Lower shell of the drive pack on a powered walking suit. It holds battery, fans and sockets, and lets two tendons out below. Datum: middle of the waist at the belt pad's lower edge; x backward, y sideways, z up, in mm.

- Carrier plate: rear face x 111.5; M3 holes at y ±20, z 13 and y ±112, z 28.
- Cover above z 40: back at x 231.5, half width 124 at x 109, each side drawing in by 3° toward the back, corners R66, wall 1.6.
- Battery 23 × 76 × 146, 420 g, from below at x 191; underside z 8, notches in both broad sides at z 20. It must stay in with the door off.
- Its connector: flange at z 164, y 10, screws 40 apart.
- Flush door 27 × 86 × 3; latches 12 wide, outer faces y ±48, hooking at z 13.4, pinched by fingers.
- 40 mm fans at x 160, y ±71; M8 sockets at x 118, y ±103; 6 mm tendon eyelets at x 129, y ±97; 14 mm plugs at x 145, y ±29.
- Drips from above. 150 a year.

A deep battery bay, undercut ledges and sprung tongues in one shell would need a mould with several slides, which 150 a year don't justify. Laser-sintered PA12 gives them in one piece, and it is tough enough for the tongues.

Walls are 1.6 mm. A lip rises 4 mm inside the cover with 0.6 mm of gap, so the seam locates itself. The bay leaves 0.5 mm round the battery. Two tongues, 10 mm wide and cut free on three sides, carry ridges that reach 0.8 mm into the battery's notches and hold it while the door is off.

The door's latches hook over ledges 8 mm above the underside, with 0.4 mm of play; wells 6 mm deep give the fingers room to pinch them. Two gussets tie the tall bay to the rear wall. Insert bosses are joined to floor or side wall. All grilles and slots lie in the floor, where no drip enters.

CAD program (build123d, mm):

```python
"""Pack base."""

import math
from build123d import *

SIDES = ("left", "right")
CARRIER_X = 109
CARRIER_T = 2.5
PLATE_T = 4
DECK = CARRIER_X + CARRIER_T
WINCH_DECK = DECK + PLATE_T
PACK_WALL, PACK_FOOT, PACK_SEAM, PACK_EDGE, PACK_TUCK, PACK_LIP, PACK_DRAFT, SEAM_GAP = 1.6, 5, 40, 14, 14, 4, 3, 0.6
PACK_ROWS = ((PACK_SEAM, 120, 124, 66), (85, 122, 125, 68), (130, 123, 125, 68), (175, 121, 124, 68), (215, 110, 122, 66),
             (255, 87, 117, 60), (290, 63, 109, 52), (322, 40, 97, 37))
FLOOR = PACK_FOOT + PACK_WALL
BASE_SCREWS = ((20, 13), (112, 28))
BOSS_D = 9
BOSS_L = 10
VENT_W, VENT_PITCH, VENTS, VENT_ROWS = 2.5, 5, 17, ((124, 134), (156, 172))
FAN_X = 160
FAN_Y = 71
FAN = 40
FAN_HOLES = 32
SOCKET_X = 118
SOCKET_Y = 103
SOCKET_HOLE = 8.3
SERVICE_HOLE = 14
BATTERY, BAY_X, BAY_PLAY, DOOR, DOOR_T = (23, 76, 146), 191, 0.5, (27, 86), 3
LATCH_W = 12
LATCH_T = 2
LATCH_GAP = 3
LEDGE_Z = 8
FINGER_WELL = (18, 12, 6)
TONGUE_W, TONGUE_L, DETENT_Z, DETENT = 10, 16, 15, 0.8
CONTACT_Y, CONTACT_SCREWS, GUSSET_Y, EYELET_L = 10, 40, 34, 4
BAY_TOP = PACK_FOOT + DOOR_T + BATTERY[2] + BAY_PLAY + PACK_WALL
CORD_D = 1.5
WINCH_X = WINCH_DECK + 29.5
WINCH_Y = 29
DRUM_ROOT = 30.5
PULLEY_ROOT = 25
PULLEY_Y = 84
WIND_R = (DRUM_ROOT + CORD_D) / 2
PULLEY_R = (PULLEY_ROOT + CORD_D) / 2
CORD_X = WINCH_X - WIND_R
UP = (Align.CENTER, Align.CENTER, Align.MIN)


def sin(degrees):
    return math.sin(math.radians(degrees))


def cos(degrees):
    return math.cos(math.radians(degrees))


def spot(place, x=0, y=0, z=0):
    """A point given in a place's own coordinates."""
    return (Location(place) * Pos(x, y, z)).position


def across(v):
    return Vector(v.X, -v.Y, v.Z)


def sided(place, side):
    """The same place on that side of the wearer, for a piece that is symmetric about its own XZ plane."""
    plane = Plane(place)
    return place if side == "left" else Plane(across(plane.origin), across(plane.x_dir), across(plane.z_dir)).location


def frame(origin, x_dir, z_dir):
    z = Vector(z_dir).normalized()
    return Plane(Vector(origin), Vector(x_dir) - z * z.dot(Vector(x_dir)), z).location


def block(place, xs, ys, zs, radius=0, mode=Mode.ADD):
    """A block between the given limits, its upright edges rounded."""
    with BuildPart() as part:
        with BuildSketch(Plane.XY.offset(zs[0])):
            with Locations((sum(xs) / 2, sum(ys) / 2)):
                RectangleRounded(xs[1] - xs[0], ys[1] - ys[0], radius) if radius else Rectangle(xs[1] - xs[0], ys[1] - ys[0])
        extrude(amount=zs[1] - zs[0])
    return add(place * part.part, mode=mode)


def peg(places, d, zs, mode=Mode.ADD):
    """A round boss or hole along each place's z."""
    with Locations(*[place * Pos(0, 0, zs[0]) for place in (places if isinstance(places, list) else [places])]):
        Cylinder(d / 2, zs[1] - zs[0], align=UP, mode=mode)


def both(size):
    return -size / 2, size / 2


def on_carrier(spots):
    """Places on the carrier's back at (y, z) and (-y, z), left first; z points backward."""
    return [frame((DECK, sense * y, z), (0, 1, 0), (1, 0, 0)) for sense in (-1, 1) for y, z in spots]


def pack_outline(z, depth, half, radius, inset=0):
    """A level section of the pack. It starts ahead of the carrier, and its sides have draft."""
    corners = [(x, half - inset - x * sin(PACK_DRAFT) / cos(PACK_DRAFT)) for x in (-30, CARRIER_T + depth - inset)]
    with BuildSketch(Pos(CARRIER_X, 0, z)) as outline:
        Polygon(*[(x, -y) for x, y in corners], *corners[::-1], align=None)
        fillet(outline.vertices().group_by(Axis.X)[-1], radius - inset)
    return outline.sketch


FAN_AT, SOCKET_AT, EYELET_AT = Pos(FAN_X, -FAN_Y, FLOOR), Pos(SOCKET_X, -SOCKET_Y, PACK_FOOT), Pos(CORD_X, -PULLEY_Y - PULLEY_R, PACK_FOOT + EYELET_L)
FAN_SCREWS = [FAN_AT * Pos(x, x, -PACK_WALL) * Rot(180, 0, 0) for x in both(FAN_HOLES)]
SERVICE_AT = Pos(WINCH_X, -WINCH_Y, PACK_FOOT)  # under the drum's bore: a new tendon is drawn in by the old one, and knotted here
BAY_AT, CONTACT_AT = Pos(BAY_X, 0, PACK_FOOT), Pos(BAY_X, CONTACT_Y, BAY_TOP + 8)  # off centre, so that the battery seats one way only
LATCH_OUT = DOOR[1] / 2 + LATCH_GAP + LATCH_T


def pair(place):
    return [sided(place, side) for side in SIDES]


def pack_tray(inset, top):
    """The base's shape, less a wall; its back tucks in toward the floor."""
    (depth, *plan), knee = PACK_ROWS[0][1:], PACK_SEAM - 2 * PACK_LIP
    with BuildPart() as part:
        loft([pack_outline(z, reach, *plan, inset) for z, reach in ((PACK_FOOT + inset, depth - PACK_TUCK), (knee, depth), (top, depth))], ruled=True)
        fillet(part.faces().sort_by(Axis.Z)[0].edges(), PACK_EDGE - inset)
    return part.part


def detents(width, play):
    """A ridge with two ramps on each broad side of the battery."""
    tip, rise = BATTERY[0] / 2 - DETENT - play, DETENT + BAY_PLAY + play
    with BuildPart() as part:
        with BuildSketch(Plane.XZ):
            Polygon((tip, -0.3), (tip + rise, -0.3 - 1.5 * rise), (tip + rise, 0.3 + rise), (tip, 0.3), align=None)
            mirror(about=Plane.YZ)
        extrude(amount=width / 2, both=True)
    return part.part


bay = [size + 2 * BAY_PLAY for size in BATTERY[:2]]
with BuildPart() as part:
    add(pack_tray(0, PACK_SEAM - SEAM_GAP))
    add(pack_tray(PACK_WALL + SEAM_GAP, PACK_SEAM + PACK_LIP))
    add(pack_tray(PACK_WALL, PACK_SEAM - PACK_LIP), mode=Mode.SUBTRACT)
    extrude(pack_outline(PACK_SEAM - PACK_LIP - 1, *PACK_ROWS[0][1:], 2 * PACK_WALL + 0.2), amount=2 * PACK_LIP + 2, mode=Mode.SUBTRACT)
    split(bisect_by=Plane.YZ.offset(CARRIER_X))
    block(Pos(), (CARRIER_X - 1, DECK + 0.3), both(2 * (PACK_ROWS[0][2] - PACK_WALL - 0.2)), (PACK_SEAM - PACK_LIP - 1, PACK_SEAM + 9), mode=Mode.SUBTRACT)
    # Bosses for inserts, each tied to the floor or the wall beside it
    for place, (dy, dz) in zip(on_carrier(BASE_SCREWS), ((0, -2.5), (-6.5, 0), (0, -2.5), (6.5, 0))):
        block(place, (min(dy, 0) - BOSS_D / 2, max(dy, 0) + BOSS_D / 2), (dz - BOSS_D / 2, BOSS_D / 2), (0, BOSS_L), 4)
    peg(on_carrier(BASE_SCREWS), 4, (0, BOSS_L - 2), Mode.SUBTRACT)
    # Battery bay, open below, with a ledge and a finger well at each of the door's latches
    block(BAY_AT, both(bay[0] + 2 * PACK_WALL), both(bay[1] + 2 * PACK_WALL), (1, BAY_TOP - PACK_FOOT), 5)
    block(BAY_AT, both(DOOR[0] + 4), both(DOOR[1] + 4), (1, DOOR_T + PACK_WALL), 4)
    block(BAY_AT, both(FINGER_WELL[0] + 2 * PACK_WALL), both(2 * (LATCH_OUT + FINGER_WELL[1] + PACK_WALL)), (1, LEDGE_Z), 6)
    block(CONTACT_AT, (-6, 6), both(CONTACT_SCREWS + 9), (BAY_TOP - 1 - spot(CONTACT_AT).Z, 0), 4)
    with BuildPart():
        for y in (-GUSSET_Y, GUSSET_Y):
            block(BAY_AT * Pos(0, y, 0), (0, 50), both(PACK_WALL), (0, PACK_SEAM - PACK_FOOT - PACK_LIP - 1))
        add(pack_tray(PACK_WALL / 2, PACK_SEAM), mode=Mode.INTERSECT)
    block(BAY_AT, both(bay[0]), both(bay[1]), (0, BAY_TOP - PACK_FOOT - PACK_WALL), 3, Mode.SUBTRACT)
    block(BAY_AT, both(DOOR[0] + 0.6), both(DOOR[1] + 0.6), (0, DOOR_T), 3, Mode.SUBTRACT)
    for slot in ((bay[1] / 2 + PACK_WALL, LATCH_OUT + 0.3), (-LATCH_OUT - 0.3, -bay[1] / 2 - PACK_WALL)):
        block(BAY_AT, both(LATCH_W + 1), slot, (0, LEDGE_Z), mode=Mode.SUBTRACT)
    block(BAY_AT, both(FINGER_WELL[0]), both(2 * (LATCH_OUT + FINGER_WELL[1])), (0, DOOR_T), 5, Mode.SUBTRACT)
    for sense in (-1, 1):
        block(BAY_AT * Pos(0, sense * (LATCH_OUT + FINGER_WELL[1] / 2 - 2), 0), both(FINGER_WELL[0]), both(FINGER_WELL[1] + 4), (0, FINGER_WELL[2]), 5, Mode.SUBTRACT)
    # Two sprung tongues, whose detents keep the battery in while the door is off
    with BuildSketch(Plane(BAY_AT * Pos(0, 0, DETENT_Z) * Rot(0, -90, 0))):
        with Locations((TONGUE_L / 2 - 2, 0)):
            Rectangle(TONGUE_L + 4, TONGUE_W + 2.4)
        with Locations((TONGUE_L / 2 - 1.4, 0)):
            Rectangle(TONGUE_L + 2.8, TONGUE_W, mode=Mode.SUBTRACT)
    extrude(amount=bay[0] / 2 + PACK_WALL + 0.5, both=True, mode=Mode.SUBTRACT)
    add(BAY_AT * Pos(0, 0, DETENT_Z) * detents(TONGUE_W, 0))
    for z in (60, 115):
        block(BAY_AT * Pos(0, 0, z) * Rot(0, 90, 0), both(46), both(56), both(40), 8, Mode.SUBTRACT)
    block(CONTACT_AT, both(6.6), both(26.6), (-12, 1), mode=Mode.SUBTRACT)
    peg([CONTACT_AT * Pos(0, y, 0) for y in both(CONTACT_SCREWS)], 2.3, (-8.2, 1), Mode.SUBTRACT)
    # Fan grilles and air outlets, all in the floor, where no drip enters; the holes for sockets, plugs and eyelets
    with BuildSketch(Plane.XY.offset(PACK_FOOT)):
        for start, end in VENT_ROWS:
            with Locations(((start + end) / 2, 0)), GridLocations(0, VENT_PITCH, 1, VENTS):
                SlotOverall(end - start, VENT_W)
    extrude(amount=PACK_WALL, mode=Mode.SUBTRACT)
    for fan in pair(FAN_AT):
        with BuildSketch(Plane(fan)):
            Circle(FAN / 2 - 1.5)
            with GridLocations(5.5, 0, 6, 1):
                Rectangle(2, FAN, mode=Mode.SUBTRACT)
        extrude(amount=-PACK_WALL, mode=Mode.SUBTRACT)
    peg([place for screw_at in FAN_SCREWS for place in pair(screw_at)], 3.4, (-PACK_WALL, 0), Mode.SUBTRACT)
    peg(pair(SOCKET_AT), SOCKET_HOLE, (0, PACK_WALL), Mode.SUBTRACT)
    peg(pair(SERVICE_AT), SERVICE_HOLE, (0, PACK_WALL), Mode.SUBTRACT)
    peg(pair(EYELET_AT), 11, (1 - EYELET_L, 0))
    peg(pair(EYELET_AT), 6.2, (-EYELET_L, 0), Mode.SUBTRACT)

result = part.part
```
